In the last joint of a robot arm, the output's slow rotation must be brought back through the spinning motor shaft to an encoder ring at the rear. Distances run rearward from a stop lip in the output flange. The flange's bore is 12 mm over the first 6.5 mm. The motor shaft's narrowest bore is 14 mm, and it turns at up to 8,000 rpm round this part. The encoder ring has a 12 mm bore with a flat 5.5 mm from the axis and is 5 mm long; an M2 set screw, square to that flat, holds it on this part. It rests on a 0.9 mm shim that needs a shoulder at 109 mm. A plain bush of 11 mm bore supports the tail from 116 to 119 mm. The only load is the bush's friction. 500 a year are wanted.

The part is long, thin and almost unloaded, so it starts as drawn 6061 tube, 13 mm outside with a 2 mm wall. The lathe only cuts the steps. At 13 mm it clears the spinning 14 mm bore by 0.5 mm all round.

The front is turned to 12.04 mm and pressed into the flange up to its lip, which fixes both angle and length without a screw. At 109 mm the tube steps down to 11.97 mm. That makes the shoulder for the shim and a sliding seat for the ring, and a milled flat turns the ring and takes its set screw. The tail is 10.9 mm, which leaves 0.1 mm of play in the bush. The wall there is still 0.95 mm, enough for a journal that only steadies the tube. The whole tube is 119.6 mm long and anodised, so that the tail wears less in its bush.

CAD program (CadQuery, mm):

```python
"""Cable tube 14. It turns the output's code ring through the spinning input: pressed into the flange in front, and borne by the plain bush behind. In this joint no cable runs through it. z points forward, to the output; the flange's stop lip is at z = 27."""

import cadquery as cq

LEAD_IN, EDGE = 0.5, 0.3  # chamfers: where a piece goes in, and on other turned edges
SLIP = 0.015
THIN_PLATE = 1.52
BOARD = 1.6
OUTPUT_FLANGE = 5
OUTPUT_HUB = 5
BEARING_WIDTH = 7
BEARING_SINK = 1.5
BRAKE_LENGTH = 15
OUTPUT_RING = 5
READ_GAP = 1.3  # from a ring to the board: a sensor of 0.9, and 0.4 of air
SHIM = 0.9
BOARD_POST = 8
TUBE_WALL, TUBE_STEP, TUBE_PRESS, TUBE_PLAY = 2, 0.5, 0.02, 0.05  # drawn tube, each step turned on it, and on the radius its press in the flange and its play in the tail bush

out = 19  # height of the output's face
input_end = -32.5  # height of the input's end
stack, end_winding = 8, 4  # motor
tube_d = 12  # the cable tube's seats, in the output flange and under the code ring

stack_foot = input_end - 1.5 - stack
end_wall = stack_foot - end_winding - 2.5
rear = end_wall - BEARING_WIDTH - BEARING_SINK
brake_rear = rear - BRAKE_LENGTH
board_front = brake_rear - BOARD_POST
board_rear = board_front - BOARD
plate_front = board_rear - BOARD_POST
plate_rear = plate_front - THIN_PLATE
nose = out + OUTPUT_FLANGE + OUTPUT_HUB

way = tube_d / 2 + TUBE_STEP - TUBE_WALL  # radii of the tube's bore, and of its flat and its tail bush
tail_seat = tube_d / 2 - TUBE_STEP
tube_stop = nose - 2
ring_stop = board_rear - READ_GAP + SHIM  # the tube's shoulder, on which the code ring's shim lies
tube_end = plate_rear - 1.5

pressed, drawn = tube_d / 2 + TUBE_PRESS, tube_d / 2 + TUBE_STEP
seat, journal = tube_d / 2 - SLIP, tail_seat - TUBE_PLAY
seat_end = ring_stop - SHIM - OUTPUT_RING + 0.5

tube = (
    cq.Workplane("XZ")
    .polyline([
        (way, tube_stop),
        (pressed - EDGE, tube_stop),
        (pressed, tube_stop - EDGE),
        (pressed, out + 0.5),
        (drawn, out + 0.5),
        (drawn, ring_stop),
        (seat, ring_stop),
        (seat, seat_end + 0.2),
        (seat - 0.2, seat_end),
        (journal, seat_end),
        (journal, tube_end + 0.2),
        (journal - 0.2, tube_end),
        (way + LEAD_IN, tube_end),
        (way, tube_end + LEAD_IN),
    ])
    .close()
    .revolve(360, (0, 0, 0), (0, 1, 0))
)

# flat for the code ring
flat = cq.Workplane("XY", origin=(tail_seat, 0, ring_stop - 2 * OUTPUT_RING)).box(
    2, tube_d, 2 * OUTPUT_RING, centered=(False, True, False)
)

result = tube.cut(flat)
```
